- Shields a linear axis on a machine deck from glue drips and splinters, and takes a leaning hand.
- Datum: deck's top face, on the axis's centre line.
- A saddle 88 long slides beneath it, 300 of travel. The saddle's body is 103 wide with its top at 23; arms reach outward with their tops at 10, then rise as posts whose inner faces are 123 apart.
- The table on those posts has its underside at 32.
- End blocks, 100 wide with tops at 25, stand on the deck; their outer faces are 430 apart. Plates on these faces can hold the cover's ends.
- Load: 200 N anywhere from above, without touching the saddle.
- Yearly number: 600.

The cover has to fit between a moving saddle and the table above it, with support only at its ends. A channel section over the whole 430 does that, and it is extruded in 6063.

The roof is 2.5 thick with its top at 28, which leaves 2.5 down to the saddle and 4 up to the table. Skirts 4 thick come down to 12.5, again 2.5 above the arms. They give most of the stiffness: the second moment is about 6,400 mm⁴, so 200 N at mid-span bends it 200 × 430³ / (48 × 69,000 × 6,400) = 0.75. The roof between the skirts gives up to 0.4 more, about 1.1 of the 2.5 in all. A load near one edge also twists the open section, which is still to be tested.

A solid bead about 7 across fills each upper corner. Its ends are drilled and tapped M3, so the end plates hold the cover and no screw shows on top.

The part in CadQuery (millimetres):

```python
"""Y cover. z = 0 lies 2 (SHOULDER) below the deck's top face, so heights here are 2 more than from the deck; y = 0 is midway between the end blocks."""

import cadquery as cq

BOTH = LEFT, RIGHT = -1, 1
PITCH = {3: 0.5, 4: 0.7, 5: 0.8, 6: 1, 8: 1.25}
TAP_DRILL = {3: 2.5, 4: 3.3, 5: 4.2, 6: 5, 8: 6.8}
SHOULDER = 2
CARRIAGE_L = 88
BUMPER_H, OVERTRAVEL = 10, 1
END_ROOM = CARRIAGE_L / 2 + OVERTRAVEL + BUMPER_H
Y_TRAVEL = 300
Y_COVER_W, Y_COVER_TOP, Y_COVER_WALL, Y_PORT = 120, SHOULDER + 28, 2.5, (56, 26)
SKIRT_T, SKIRT_Z, Y_BOSS = 4, 14.5, 7.2
Y_END = Y_TRAVEL / 2 + END_ROOM
Y_BLOCK = (100, 10, 25)

size, depth = 3, 9
pilot_depth = depth + 3 * PITCH[size]
boss = Y_COVER_TOP - Y_BOSS


def y_cover_section():
    """A channel whose skirts carry a leaning hand; the saddle passes 2.5 under roof and skirts."""
    half, under = Y_COVER_W / 2, Y_COVER_TOP - Y_COVER_WALL
    points = [
        (half - Y_BOSS, under),
        (half - Y_BOSS, boss),
        (half - SKIRT_T, boss - 2),
        (half - SKIRT_T, SKIRT_Z),
        (half, SKIRT_Z),
        (half, Y_COVER_TOP),
    ]
    return points + [(-x, z) for x, z in reversed(points)]


Y_COVER_END = Y_END + Y_BLOCK[1]


def on_boss(edge):
    return boss - 3 < edge.Center().z < boss + 1


cover = (
    cq.Workplane("XZ")
    .polyline(y_cover_section())
    .close()
    .extrude(Y_COVER_END, both=True)
)
cover = cover.edges("|Y").filter(lambda e: not on_boss(e)).fillet(1)
cover = cover.edges("|Y").filter(on_boss).fillet(2)

ports = [(side * Y_PORT[0], Y_PORT[1]) for side in BOTH]
end_face = cq.Workplane("XZ", origin=(0, -Y_COVER_END, 0))
threads = end_face.pushPoints(ports).circle(size / 2).extrude(-depth)
pilots = end_face.pushPoints(ports).circle(TAP_DRILL[size] / 2).extrude(-pilot_depth)
holes = threads.union(pilots)

result = cover.cut(holes).cut(holes.mirror("XZ"))
```
